Our take-apart toy is held together by large screws that a child drives. This one is used 28 times in a set, so 2.8 million a year.

The driver's cross tip is 8 mm across with blades 2 mm thick. The threaded holes are right-handed with 2 mm pitch, 6.2 mm across the grooves and 4.7 mm across the crests. Clearance holes are 6.5 mm, and the wells for the head are 13.4 mm.

Measured from under the head, these uses govern the length:
- wheel: thread from 11 to 20 mm
- shoulder: thread from 12.6 to 21.7 mm
- elbow: thread from 13.6 to 19.4 mm, and the arm's outer face at 24 mm, which the tip mustn't pass
- leg lock: the tip must enter the leg, which starts at 15.3 mm, by at least 6 mm.

A screw may see a 67 N pull. It should fail before the threaded holes do; a turn there yields at about 470 N, and at least two are engaged.

The elbow caps the length at 24 mm, and the other uses want nearly all of it. At 24 mm the tip passes the end of the shoulder's thread and enters the leg by almost 9 mm.

The thread is 6 mm over its crests and 4.5 mm at its root, so it turns freely in the holes. The head has a 12.5 mm flange to bear on and a hexagon above it, 5 mm high in all. Its cross recess, 8.4 by 2.6 mm at the mouth and 3.3 deep, takes the driver with play.

A 2.4 mm core hole runs from the recess to 5 mm below the head, so that the thick neck doesn't sink. It leaves 11.6 mm² at the root. In ABS that yields at 11.6 × 42 = 490 N, seven times the pull, yet below two turns of a threaded hole.

The screw is injection moulded lying down, with the parting along the thread, so nothing has to be unscrewed. One slide forms hexagon, recess and core hole.

The model, in build123d:

```python
"""Medium screw."""

import cmath
import functools
import math
from build123d import *

DRAFT, BORE_DRAFT = 1.0, 0.8
THREAD_D = 6.0
THREAD_PITCH = 2.0
THREAD_DEEP = 0.75
THREAD_FLANK = 0.45
NUT_BORE = 6.2
HEAD_D = 12.5
HEAD_H = 5.0
FLANGE_H = 2.2
HEXAGON_R = 6.1
CROSS_SPAN, CROSS_W, CROSS_DEEP, SCREW_CORE_D, SCREW_CORE_L = 8.4, 2.6, 3.3, 2.4, 5.0
MEDIUM = 24


class Round(tuple):
    """(u, v, radius) of a circle that an outline wraps; a negative radius is a bay."""


def spot(axis, u, v, w):
    return Vector(*{"x": (w, u, v), "y": (u, w, v), "z": (u, v, w)}[axis])


def flip(outline, side):
    """The outline on the left (1) or mirrored to the right (-1)."""
    return [type(p)((side * p[0], *p[1:])) for p in outline]


def both(half):
    """A symmetric outline from its half."""
    return [*half, *(p for p in flip(half, -1)[::-1] if p[0])]


def polar(radius, angle, centre=(0, 0)):
    return centre[0] + radius * math.cos(math.radians(angle)), centre[1] + radius * math.sin(math.radians(angle))


def sketch(axis, outline, level, inset=0.0):
    """The face inside corners (u, v), rounded corners (u, v, radius) and circles, drawn in by inset."""
    ring = list(outline)
    if sum(a[0] * b[1] - a[1] * b[0] for a, b in zip(ring, ring[1:] + ring[:1])) < 0:
        ring.reverse()
    at = [complex(*p[:2]) for p in ring]
    wrap = [p[2] if isinstance(p, Round) else 0 for p in ring]
    out = []
    for k in range(len(ring)):
        run, drop = at[k] - at[k - 1], wrap[k - 1] - wrap[k]
        out.append(run / abs(run) * cmath.exp(-1j * math.acos(drop / abs(run))))
    arcs = []
    for p, centre, before, after in zip(ring, at, out, out[1:] + out[:1]):
        turn = cmath.phase(after / before)
        if isinstance(p, Round):
            radius, turn = p[2] - inset, turn % math.tau if p[2] > 0 else -(-turn % math.tau)
        else:
            radius = p[2] if len(p) > 2 else 0
            radius = radius and (max(radius - inset, 0.2) if turn > 0 else min(-radius - inset, -0.2))
            centre -= (before + after) / (1 + math.cos(turn)) * (radius + inset)
        arcs.append([spot(axis, (q := centre + radius * before * cmath.exp(0.5j * k * turn)).real, q.imag, level) for k in range(3)])
    edges = []
    for arc, following in zip(arcs, arcs[1:] + arcs[:1]):
        if (arc[0] - arc[1]).length > 1e-6:
            edges.append(Edge.make_three_point_arc(*arc))
        if (arc[2] - following[0]).length > 1e-6:
            edges.append(Edge.make_line(arc[2], following[0]))
    return Face(Wire(edges))


def block(axis, outline, start, end, draft=DRAFT, inset=0.0, edge=0.0, bevel=0.0):
    """The outline at start, drawn to end with draft; its far edge is rounded or bevelled."""
    taper = abs(end - start) * math.tan(math.radians(draft))
    if taper:
        solid = loft([sketch(axis, outline, start, inset), sketch(axis, outline, end, inset + taper)], ruled=True, mode=Mode.PRIVATE).solid()
    else:
        solid = extrude(sketch(axis, outline, start, inset), abs(end - start), dir=spot(axis, 0, 0, end - start), mode=Mode.PRIVATE).solid()
    return eased(solid, axis, end, edge, bevel)


def eased(solid, axis, level, edge=0.0, bevel=0.0):
    rim = [e for e in solid.edges() if abs(e.center().dot(spot(axis, 0, 0, 1)) - level) < 1e-4]
    return solid.fillet(edge, rim) if edge else solid.chamfer(bevel, None, rim) if bevel else solid


def cut(*solids):
    add(list(solids), mode=Mode.SUBTRACT)


def pad(*sizes, **options):
    add(block(*sizes, **options))


def pocket(*sizes, **options):
    add(block(*sizes, **options), mode=Mode.SUBTRACT)


def spun(axis, centre, profile):
    """A profile of (radius, level) turned about the axis through centre."""
    section = sketch("y", profile, 0)
    solid = revolve(section, Axis.Z, mode=Mode.PRIVATE).solid()
    return solid.moved(Plane(spot(axis, *centre, 0), x_dir=spot(axis, 1, 0, 0), z_dir=spot(axis, 0, 0, 1)).location)


def rod(axis, centre, diameter, start, end, draft=0.0, lead=0.0, edge=0.0):
    """A round from start to end, with draft, and a lead-in or a rounded edge at its end."""
    radius = diameter / 2
    tip = radius - abs(end - start) * math.tan(math.radians(draft))
    nose = [(tip, end - math.copysign(lead, end - start)), (tip - lead, end)] if lead else [(tip, end, edge)]
    return spun(axis, centre, [(0, start), (radius, start), *nose, (0, end)])


def boss(*sizes, **options):
    add(rod(*sizes, **options))


def hole(axis, centre, diameter, start, end, draft=0.0, lead=0.0, edge=0.0):
    """A hole from its mouth at start."""
    radius, way = diameter / 2, math.copysign(1, end - start)
    mouth = [(0, start - way * 0.05), (radius + lead + 0.05, start - way * 0.05), (radius, start + way * lead)] if lead else [(0, start), (radius, start)]
    add(spun(axis, centre, [*mouth, (radius - abs(end - start) * math.tan(math.radians(draft)), end, edge), (0, end)]), mode=Mode.SUBTRACT)


@functools.cache
def helical(play=0.0):
    """What fills one turn of the groove about +x, with play on the groove's floor and on the flank that bears no load."""
    root, floor = THREAD_D / 2 - THREAD_DEEP, THREAD_PITCH / 4 - THREAD_FLANK / 2
    half = lambda radius: floor + (radius - root) * THREAD_FLANK / THREAD_DEEP
    inner, outer = root + play, NUT_BORE / 2 + 0.2
    section = sketch("y", [(inner, -half(inner)), (outer, -half(outer)), (outer, half(outer) - 1.5 * play), (inner, half(inner) - 1.5 * play)], 0)
    turn = sweep(section, Edge.make_helix(THREAD_PITCH, THREAD_PITCH, THREAD_D / 2), is_frenet=True, mode=Mode.PRIVATE).solid()
    return turn.moved(Pos(0, 0, -THREAD_PITCH / 2) * Rot(0, 0, -180))


def down_thread(depth):
    return Pos(0, 0, -depth) * Rot(0, 0, -360 * depth / THREAD_PITCH)


length = MEDIUM

with BuildPart() as part:
    boss("z", (0, 0), HEAD_D, 0, FLANGE_H, edge=0.5)
    pad("z", [(*polar(HEXAGON_R, 60 * k + 30), 1) for k in range(6)], FLANGE_H, HEAD_H, draft=3, edge=0.5)
    boss("z", (0, 0), THREAD_D, 0, -length, lead=0.9)
    for k in range(1, round(length / THREAD_PITCH) + 1):
        cut(helical().moved(down_thread(THREAD_PITCH * (k + 0.5))))
    arm, tip = CROSS_W / 2, CROSS_SPAN / 2
    pocket("z", both([(arm, -tip), (arm, -arm, 0.4), (tip, -arm), (tip, arm), (arm, arm, 0.4), (arm, tip)]), HEAD_H, HEAD_H - CROSS_DEEP, draft=3)
    hole("z", (0, 0), SCREW_CORE_D, HEAD_H - CROSS_DEEP, -SCREW_CORE_L, draft=BORE_DRAFT, edge=0.5)

result = part.part
```
